A circuit breaker's main shaft must report whether it is open or closed, through one crank and rod to the auxiliary switch and another to the front flag, so 3,000 cranks are needed a year. From the shaft's axis, the rod's 6 mm stud stands 26 mm out and needs a seat 8 mm long; the shaft is 25 mm thick, with a 4 mm cross hole 70 degrees from the crank's arm. It swings 45.5 degrees in about 30 ms, 10,000 times, against a slight load. At the tighter place there are 8.65 mm along the shaft, between a pin's clip and a bearing housing, and the tail of that 10 mm pin, 25 mm out and 57 degrees from the arm, turns with the shaft in the crank's plane.

The load is slight, so room and a true angle decide the shape. I cut the crank from 8 mm S235 plate and zinc plate it. That thickness gives the stud its full seat and fits the 8.65 mm space. Bore and eye are finished in one set-up, which keeps them parallel and 26 mm apart. The stud then moves 2 x 26 x sin 22.75° = 20 mm.

The hub is 36 mm across. It leaves 5.5 mm of wall round the shaft, and passes the neighbouring pin's tail with a little under 2 mm to spare. A hub of 42 mm would run into it.

A 4 mm cross pin fixes the angle on the shaft, with 2 mm of plate left on either side of its hole. The arm's flanks leave the hub at 65 degrees, so at 70 the drill still meets a round surface squarely. The arm narrows to a 7 mm radius, which leaves 4 mm round the stud.

The part in build123d (millimetres):

```python
"""Signal crank."""

import math
from build123d import *

CUT = Mode.SUBTRACT


def polar(radius, angle, centre=(0, 0)):
    return (centre[0] + radius * math.cos(math.radians(angle)), centre[1] + radius * math.sin(math.radians(angle)))


BEARING_BORE = 25  # shaft diameter, inside the needles
SHAFT_D = BEARING_BORE
HUB_BORE = SHAFT_D + 0.03
SIGNAL_CRANK = 26
SIGNAL_T = 8


def crank_outline(hub, length, tip):
    """Two circles, hub at the origin and tip along X, with their tangents."""
    lean = math.degrees(math.acos((hub - tip) / length))
    a, b, c, d = polar(hub, lean), polar(hub, -lean), polar(tip, -lean, (length, 0)), polar(tip, lean, (length, 0))
    return Face(Wire([Edge.make_three_point_arc(a, (-hub, 0), b), Edge.make_line(b, c), Edge.make_three_point_arc(c, (length + tip, 0), d), Edge.make_line(d, a)]))


def holes(d, *points):
    """Round holes in the sketch in hand."""
    with Locations(*(points or [(0, 0)])):
        Circle(d / 2, mode=CUT)


def drill(d, depth, way, *points):
    """Holes in the piece in hand, from each point along way."""
    add([Solid.make_cylinder(d / 2, depth, Plane(p, z_dir=way)) for p in points], mode=CUT)


def cross_hole(d, z, angle, reach=60):
    """A pin hole through the Z axis of the piece in hand."""
    drill(d, 2 * reach, (*polar(1, angle), 0), (*polar(-reach, angle), z))


length = SIGNAL_CRANK
tip = 7
eye = 6
thick = SIGNAL_T
pin = 4
pin_angle = -70
hub = 18
bore = HUB_BORE

with BuildPart() as piece:
    with BuildSketch():
        add(crank_outline(hub, length, tip))
        holes(bore)
        holes(eye, (length, 0))
    extrude(amount=thick)
    cross_hole(pin, thick / 2, pin_angle)

result = piece.part
```
